- Carries motion across a robot's forearm, from a first belt on one side to the wrist's belt on the other.
- Datum: the forearm's mid-plane; minus is the motor belt's side.
- Bearings: two of 5 x 11 x 5 mm, at -30.5 to -25.5 and at 33 to 38. Their inner rings' rims are 6.9 mm across.
- Large wheel: 5 mm bore, from -31 to -48, held by two opposite set screws at -44.
- Small pulley: 5 mm bore, from 38.5 to 54.5, one set screw at 51. Its belt is centred at 43 and pulls 87 N at peak, belt tension not included.
- Torque: 0.56 N m peak, both ways.
- Between the bearings the wrist's nose sweeps past: radius 47.5 mm, about an axis 51 mm from this shaft's.
- The wheels are taken off to change belts. 60 a year.

The shaft is 102 mm long and turned from stainless 303. Its ends measure 4.99 mm, so bearings and wheels slide on by hand. At the pulley's bearing the belt bends it with 87 x 7.5 / 12.2 = 53 MPa, and torque adds 23 MPa in shear. Steel leaves room for the belt's tension on top.

Between the bearings it is 5.9 mm thick. The two steps, 58.5 mm apart, rest against the inner rings and fix the shaft endways without clips. It cannot be much thicker: the nose leaves 51 - 47.5 = 3.5 mm from the shaft's axis, and 2.95 mm of that is used.

Flats, 0.5 mm deep, take the set screws: two opposite ones for the wheel and one for the pulley. They carry the torque, and any burr from a screw stays below the round, so the wheels still come off. Both ends are chamfered 0.4 mm.

CAD program (CadQuery, mm):

```python
"""Wrist countershaft."""

import cadquery as cq

FLAT = 0.5  # depth of the flats that set screws bear on
SHAFT_EDGE = 0.4
JOURNAL_PLAY = 0.01  # the ends are this much under their nominal size, so that bearings and wheels slide on by hand
FAR_ARM = 38
WHEEL_FLOOR = -30.5
WHEEL_HUB = 17

D = 5
ENDS = (WHEEL_FLOOR - WHEEL_HUB, FAR_ARM + 16.5)
COLLAR = (5.9, WHEEL_FLOOR + 5, FAR_ARM - 5)
FLATS = [(ENDS[0], -40, 1), (ENDS[0], -40, -1), (47, ENDS[1], 1)]


def flat(d, zs, side=1):
    return (
        cq.Workplane("XY")
        .box(d, 2 * d, zs[1] - zs[0], centered=(True, True, False))
        .translate((side * (d - FLAT), 0, zs[0]))
    )


collar = (
    cq.Workplane("XY")
    .workplane(offset=COLLAR[1])
    .circle(COLLAR[0] / 2)
    .extrude(COLLAR[2] - COLLAR[1])
)

shaft = (
    cq.Workplane("XY")
    .workplane(offset=ENDS[0])
    .circle((D - JOURNAL_PLAY) / 2)
    .extrude(ENDS[1] - ENDS[0])
    .faces("<Z or >Z")
    .edges()
    .chamfer(SHAFT_EDGE)
    .union(collar)
)

for z0, z1, side in FLATS:
    shaft = shaft.cut(flat(D, (z0, z1), side))

result = shaft
```
